- Holds the lower end of a dock's suction blower and leads its exhaust downward.
- Datum: the motor's axis and the top of three mounting bosses.
- Bosses: on a 59 mm radius, 120 degrees apart, for 2.9 mm screws. The deck they stand on has a 104.6 mm hole.
- Blower: 930 g, 800 W, body 68 mm across. Its tail sits in a rubber mount 36 mm in diameter and 12 mm high, whose foot is 51 mm below datum.
- Upper mount: a rubber ring on the blower's head, squeezed 0.8 mm under the bag chamber. With the lower mount it gives about 65 N/mm, so it presses the blower down with some 50 N.
- Foam exhaust ring: 99 mm outside, 40 inside, 10 thick, lying round the mount.
- Mains leads: leave on the axis into a conduit of 14 mm bore that ends 59.3 mm below datum.
- Warm air, vibration, mains voltage close by.
- 50,000 a year.

Warm exhaust and mains leads call for a flame-retardant plastic; I take PP V0.

The capsule is a cup, 104 mm across at its rim, that hangs through the deck on three ears 3.2 mm thick. Each ear carries about 3 N of the blower's 9 N and some 17 N of the upper mount's squeeze. These 20 N act 4 mm out from the wall, at the boss's near edge, and bend the ear's 12 by 3.2 mm section (20 mm³) with about 4 MPa; PP V0 yields at 20 MPa or more. Walls and floor are 2 mm.

A ring on the floor, 11 mm high, holds the rubber mount, so the motor touches only rubber here. Round it, twelve 14 mm holes let the air down: about 1,850 mm² in all. Three bars, 6 mm deep, cross under the floor between the holes and stiffen it without blocking any.

The leads pass through a 14 mm tube on the axis that ends 0.3 mm above the conduit.

The cup is open at the top, so some exhaust escapes past the foam.

The part in build123d (millimetres):

```python
"""Motor capsule. The motor's axis stands at x = 42, y = 258; the tops of the mounting bosses lie at z = 115."""

from math import acos, atan2, cos, degrees, dist, radians, sin, tan
from build123d import *

WALL = 2.0
RIB = 1.4
DRAFT, RIB_DRAFT = 1.0, 0.6
CLEAR_D = 3.3
CHAMBER_SEAT_Z = 115
EAR_T = 3.2
BLOWER = (42, 258)
BLOWER_TAIL_D = 26
CAPSULE_D, CAPSULE_Z, CAPSULE_EAR_R, CAPSULE_RIB_H, CONDUIT_BORE = 104, 62, 59, 6, 14


def polar(r, angle, about=(0, 0)):
    return about[0] + r * cos(radians(angle)), about[1] + r * sin(radians(angle))


def heading(a, b):
    return degrees(atan2(b[1] - a[1], b[0] - a[0]))


def slope(angle):
    return tan(radians(angle))


CAPSULE_EARS = [polar(CAPSULE_EAR_R, a, BLOWER) for a in (30, 150, 270)]


def outline(points, radius=0):
    face = Face(Wire.make_polygon(points))
    face = face if face.normal_at().Z > 0 else Face(Wire.make_polygon(points[::-1]))
    return face.fillet_2d(radius, face.vertices()) if radius else face


def rect(x0, x1, y0, y1, radius=0):
    return outline([(x0, y0), (x1, y0), (x1, y1), (x0, y1)], radius)


def oblong(centre, size, radius=0):
    return rect(centre[0] - size[0] / 2, centre[0] + size[0] / 2, centre[1] - size[1] / 2, centre[1] + size[1] / 2, radius)


def disc(r, at=(0, 0)):
    return Face(Wire.make_circle(r, Plane((*at, 0))))


def arc(centre, r, a, b):
    b = a + (b - a) % 360
    return Edge.make_three_point_arc(*(polar(r, t, centre) for t in (a, (a + b) / 2, b)))


def hull(circles, grow=0):
    """A band drawn tight round circles (centre, radius), listed anticlockwise; in a row, it comes back along them."""
    circles = [(c, r + grow) for c, r in circles]
    ways = [heading(a, b) - degrees(acos((ra - rb) / dist(a, b))) for (a, ra), (b, rb) in zip(circles, circles[1:] + circles[:1])]
    edges = []
    for k, (centre, r) in enumerate(circles):
        after, r_after = circles[(k + 1) % len(circles)]
        edges += [arc(centre, r, ways[k - 1], ways[k]), Edge.make_line(polar(r, ways[k], centre), polar(r_after, ways[k], after))]
    return Face(Wire(edges))


def link(a, b, r):
    return hull([(a, r), (b, r)])


def prism(face, z0, z1, draft=DRAFT, on=Plane.XY):
    """The outline, true at z0, narrowing toward z1 by the draft."""
    solid = Solid.extrude(face.faces()[0], (0, 0, abs(z1 - z0)))
    if draft:
        solid = solid.draft([f for f in solid.faces() if abs(f.normal_at().Z) < 0.5], Plane.XY, draft)
    return (solid if z1 > z0 else solid.mirror(Plane.XY)).moved(on.location * Location((0, 0, z0)))


def pin(at, d, z0, z1, draft=0, on=Plane.XY):
    """A round post from z0, of diameter d at its free end z1."""
    plane = Plane((*at[:2], z0), z_dir=(0, 0, 1 if z1 > z0 else -1))
    high = abs(z1 - z0)
    solid = Solid.make_cone(d / 2 + high * slope(draft), d / 2, high, plane) if draft else Solid.make_cylinder(d / 2, high, plane)
    return solid.moved(on.location)


def pad(faces, z0, z1, draft=DRAFT, on=Plane.XY, mode=Mode.ADD):
    add([prism(f, z0, z1, draft, on) for f in (faces if isinstance(faces, list) else [faces])], mode=mode)


def pocket(faces, z0, z1, draft=DRAFT, on=Plane.XY):
    pad(faces, z0, z1, draft, on, Mode.SUBTRACT)


def posts(places, d, z0, z1, draft=RIB_DRAFT, on=Plane.XY):
    add([pin(at, d, z0, z1, draft, on) for at in places])


def holes(places, d, z0, z1, draft=0, on=Plane.XY):
    add([pin(at, d, z0, z1, draft, on) for at in places], mode=Mode.SUBTRACT)


top = CHAMBER_SEAT_Z + EAR_T
with BuildPart() as capsule:
    pad(disc(CAPSULE_D / 2, BLOWER), top, CAPSULE_Z)
    pad([link(p, BLOWER, 6) for p in CAPSULE_EARS], CHAMBER_SEAT_Z, top, 0)
    pocket(disc(CAPSULE_D / 2 - WALL, BLOWER), top, CAPSULE_Z + WALL)
    posts([BLOWER], BLOWER_TAIL_D + 13.6, CAPSULE_Z + WALL, CAPSULE_Z + 13)
    holes([BLOWER], BLOWER_TAIL_D + 10, CAPSULE_Z + 13, CAPSULE_Z + WALL, RIB_DRAFT)
    holes([polar(35, 30 * k, BLOWER) for k in range(12)], 14, CAPSULE_Z, CAPSULE_Z + WALL)  # exhaust
    pad([Pos(*BLOWER) * Rot(0, 0, 15 + 60 * k) * oblong((0, 0), (CAPSULE_D - 4, RIB + 0.1)) for k in range(3)], CAPSULE_Z, CAPSULE_Z - CAPSULE_RIB_H, RIB_DRAFT)
    posts([BLOWER], CONDUIT_BORE + 3.2, CAPSULE_Z, CAPSULE_Z - CAPSULE_RIB_H)
    holes([BLOWER], CONDUIT_BORE, CAPSULE_Z + WALL, CAPSULE_Z - CAPSULE_RIB_H, RIB_DRAFT)  # for the leads
    holes(CAPSULE_EARS, CLEAR_D, CHAMBER_SEAT_Z, top)

result = capsule.part
```
